- Carries a pair of lift rotors out from a folding drone's middle hinge. All wiring runs inside.
- Datum: craft centre, x outward along the arm. Rotor axis at x 787.5.
- Root: a knuckle 36 mm wide has its shoulder at x 80. Its spigot, fitted to our bore, is bonded in as far as x 124, with an M4 screw from each side at x 110, mid-height.
- Tip: two motor plates lie 56 mm apart, above and below. Their M4 screws pass at x 726.5 and 738.5, y ±8, into an insert in the bore. Leave the space beyond x 750 free.
- Inside near the tip: two speed controllers, each 26 wide and 15 high, one above the other, which shed heat through the walls.
- Lift: 123 N steady, 196 N at full thrust. Stiffness matters.
- 100 a year, outdoors.

Plates 56 mm apart and a knuckle 36 mm wide suggest a box tube of 36 × 56 mm, tall side upright, where the lift bends it. Its flat faces seat the plates directly.

With a 1.2 mm wall, full thrust gives 196 N × 0.664 m = 130 N m at the spigot's end, or about 39 MPa, low for 6063-T6. The steady 123 N bends it 1.9 mm over that length. The tube weighs about 0.38 kg. Aluminium also takes the controllers' heat.

It is sawn to 665.5 mm, from x 80 to 745.5, and drilled through both walls in a jig. The four tip holes go through top and bottom in one pass, so both plates line up. The root's cross hole sits at mid-height, where bending stress is least. All holes are 4.5 mm for M4.

The part in FreeCAD (millimetres):

```python
"""Long boom."""

import FreeCAD as App
import Part
from FreeCAD import Vector

ROTOR_RING = 787.5
BOOM_W, BOOM_H, BOOM_WALL, BOOM_R = 36, 56, 1.2, 2
BOOM_END = -42  # from the rotor axis
CLEAR = {2: 2.4, 3: 3.4, 4: 4.5, 8: 8.5}
KNUCKLE_X = 80
CROSS_SCREW_X = 110
TIP_SCREWS = [(x, y) for x in (-49, -61) for y in (-8, 8)]


def holes(piece, points, normal, diameter, depth):
    """Holes right through the piece, from points on a face whose normal points out of it."""
    # 1 mm longer at both ends, for a clean cut
    drills = [Part.makeCylinder(diameter / 2, depth + 2, p + normal, -normal) for p in points]
    return piece.cut(drills)


def rounded_bar(start, length, width, height, radius):
    """A bar along x, centred on the axis, with its long edges rounded."""
    bar = Part.makeBox(length, width, height, Vector(start, -width / 2, -height / 2))
    return bar.makeFillet(radius, [e for e in bar.Edges if e.BoundBox.XLength > length / 2])


def boom(start, rotor):
    """The tube along x, with the holes for the motor plates."""
    length = rotor + BOOM_END - start
    outside = rounded_bar(start, length, BOOM_W, BOOM_H, BOOM_R)
    inside = rounded_bar(start - 1, length + 2, BOOM_W - 2 * BOOM_WALL, BOOM_H - 2 * BOOM_WALL, BOOM_R - BOOM_WALL)
    tube = outside.cut(inside)
    points = [Vector(rotor + x, y, BOOM_H / 2) for x, y in TIP_SCREWS]
    return holes(tube, points, Vector(0, 0, 1), CLEAR[4], BOOM_H)


tube = boom(KNUCKLE_X, ROTOR_RING)
tube = holes(tube, [Vector(CROSS_SCREW_X, -BOOM_W / 2, 0)], Vector(0, -1, 0), CLEAR[4], BOOM_W)

result = tube
Part.show(result)
```
